- Needed: 8,000 shafts a year for a propeller motor that runs at up to 26,000 rpm.
- Datum: underside of the lower bearing, on the axis.
- Two bearings with 2 mm bores, at 0 to 2.5 and 6.8 to 9.3 mm. The shaft slides into them.
- The rotor bell has a 2 mm H6 bore from 9.3 to 12.2 mm. Above that it widens to 2.4 mm, up to its top face at 13.2 mm.
- The propeller sits on that face. Its hub is 5 mm thick, with a centring hole of 1.55 mm. Separate screws carry its torque to the bell.
- A retaining clip, DIN 6799 size 1.5 and 0.4 mm thick, sits with its top face 0.45 mm below the datum. Between it and the lower bearing's inner ring lies a shim, 0.3 mm thick and 3 mm across; the other 0.15 mm is end play.
- Load: 8 N of lift from the bell, passed to the clip.
- Outdoors, with dust and grass.

The lift tries to pull the bell off upward, so the shaft has a head above it, 2.3 mm across and 0.5 mm high. The shaft is pressed in from above until the head seats. That sets the depth, and the 8 N does not depend on the press fit.

Below the head, the seat is 2.01 mm, which is 0.002 to 0.012 mm tight in the bore. A short taper leads down to a 1.99 mm journal that slides through both bearings.

The clip's groove is 1.5 mm across and 0.45 mm wide. Its section carries the lift at 8 / 1.77 = 4.5 MPa. Above the head a 1.5 mm pin centres the propeller and stops 0.5 mm short of the hub's top.

Stainless steel 420 resists damp grass and can be hardened. The blank is turned with stock left on, hardened, then ground with a dressed wheel, so that journal and seat come out true to each other.

A wheel cannot grind a sharp corner under the head. Without a relief, a wheel corner of 0.1 mm leaves a fillet that rides on the edge of the bell's bore and can hold the head 0.1 mm off its seat, which cuts the end play from 0.15 to 0.05 mm. So a relief groove lies right under the head, 0.3 mm wide and 1.8 mm across. It is turned before hardening, with a tool corner of at most 0.1 mm, so that its own fillet ends within the 2 mm bore. Its section carries the lift at 8 / 2.54 = 3.1 MPa.

The model, in CadQuery:

```python
"""Motor shaft."""

import cadquery as cq

SHAFT_D, SHAFT_PRESS, SHAFT_PLAY, SHAFT_TAPER, END_PLAY = 2, 0.01, 0.01, 0.5, 0.15
SHAFT_HEAD_D, SHAFT_HEAD_H = 2.3, 0.5  # the head stops the press and takes the thrust
HEAD_RELIEF_D, HEAD_RELIEF_W = 1.8, 0.3  # the grinding wheel's corner runs out here, so that the head seats
HEAD_SEAT_H = 1
PIN_D, PIN_H = 1.5, 4.5  # T-mount pin
SHIM_T = 0.3
CLIP_GROOVE = 1.5
CLIP_T = 0.4
CLIP_PLAY = 0.05
SHAFT_TAIL = 0.8
TUBE_H = 9.3
LEAD_IN = 0.2
BELL_TOP = 13.2
SHAFT_HEAD_Z = BELL_TOP - HEAD_SEAT_H
CLIP_Z = -SHIM_T - END_PLAY - CLIP_T
SHAFT_END = CLIP_Z - CLIP_PLAY - SHAFT_TAIL


def turned(profile):
    """A body of revolution about z from (radius, height) corners."""
    return cq.Workplane("XZ").polyline(profile).close().revolve(360, (0, 0), (0, 1))


def shaft_seat():
    """Radius and height from the journal up the lead-in, the press seat and its relief to the head."""
    journal, seat, head = (SHAFT_D - SHAFT_PLAY) / 2, (SHAFT_D + SHAFT_PRESS) / 2, SHAFT_HEAD_D / 2
    relief, relief_z = HEAD_RELIEF_D / 2, SHAFT_HEAD_Z - HEAD_RELIEF_W
    return [(journal, TUBE_H), (seat, TUBE_H + SHAFT_TAPER), (seat, relief_z), (relief, relief_z), (relief, SHAFT_HEAD_Z),
            (head, SHAFT_HEAD_Z), (head, SHAFT_HEAD_Z + SHAFT_HEAD_H)]


journal, groove, pin, top = (SHAFT_D - SHAFT_PLAY) / 2, CLIP_GROOVE / 2, PIN_D / 2, BELL_TOP + PIN_H

result = turned([(0, SHAFT_END), (journal - LEAD_IN, SHAFT_END), (journal, SHAFT_END + LEAD_IN), (journal, CLIP_Z - CLIP_PLAY),
                 (groove, CLIP_Z - CLIP_PLAY), (groove, CLIP_Z + CLIP_T), (journal, CLIP_Z + CLIP_T), *shaft_seat(),
                 (pin, SHAFT_HEAD_Z + SHAFT_HEAD_H), (pin, top - LEAD_IN), (pin - LEAD_IN, top), (0, top)])
```
